A robot's wheel levers need end stops. Each stop is a bought polyurethane buffer, 25 mm across and 30 high, with an M6 stud 9 mm long. It hangs over the lever, and something must hold it.

Measured outward from the frame's inner wall:
- the wall's outer face is at 0, and the wall is 3 mm thick;
- an outer plate, 4.8 mm thick, begins at 119 mm;
- both have level slots of 20.2 × 6.55 mm at the same height;
- the buffer's axis is at 57.8 mm, and its top face is level with the slots' lower edge.

The buffer pushes up with as much as 1,200 N when a wheel hangs free. There are 19 mm of free height above the slots. Four are used in a robot, and 50 robots are built a year.

This is a short beam with a push near its middle. I take a flat strip of S355, 30 mm wide and 6.35 thick, laser cut, with a 20 mm tab at each end that fills the slot and is welded there.

Taken as simply supported, 1,200 N over 119 mm gives 36 N·m. At the buffer's hole 24 mm of width remain, so the stress is about 220 MPa against a yield of 355. The welded ends hold it stiffer than that.

The M6 thread is cut straight into the plate, six turns deep, so no nut is needed above. The 30 mm width gives the buffer's 25 mm face full support. The tabs set height and position, so the strip can't be welded in crooked. It does fit end for end, which would put the buffer 3.5 mm off its axis, so the longer tab must go into the outer plate.

The part in build123d (millimetres):

```python
"""Bridge. It spans from the frame's inner wall (TUB) to the outer plate (SIDE_PLATE), and holds a buffer over the wheel's lever (ARM).

x runs outward from the robot's middle, so the wall's outer face is at x = 145; the buffer hangs from the face at z = 0.
"""

from build123d import *

FRAME_T = 3.04
DECK_T = 4.76
PLATE_T = 6.35
ARM_T = 9.53
TUB_X = 145
TAB = 20
ARM_X = 198
ARM_MID = ARM_X + ARM_T / 2
SIDE_PLATE_X = 264
BRIDGE_W = 30


def outline(*corners):
    """A polygon; a corner's third number rounds it."""
    with BuildSketch() as sketch:
        Polygon(*[corner[:2] for corner in corners], align=None)
        for x, y, *radius in corners:
            if radius:
                fillet(sketch.vertices().sort_by_distance((x, y, 0))[0], radius[0])
    return sketch.sketch


def block(x0, x1, y0, y1, radius=None):
    return outline(*[(x, y, radius) if radius else (x, y) for x, y in ((x0, y0), (x1, y0), (x1, y1), (x0, y1))])


with BuildPart() as bridge:
    with BuildSketch():
        add(block(TUB_X, SIDE_PLATE_X, -BRIDGE_W / 2, BRIDGE_W / 2))
        add(block(TUB_X - FRAME_T, SIDE_PLATE_X + DECK_T, -TAB / 2, TAB / 2))
        with Locations((ARM_MID, 0)):
            Circle(6 / 2, mode=Mode.SUBTRACT)
    extrude(amount=PLATE_T)

result = bridge.part
```
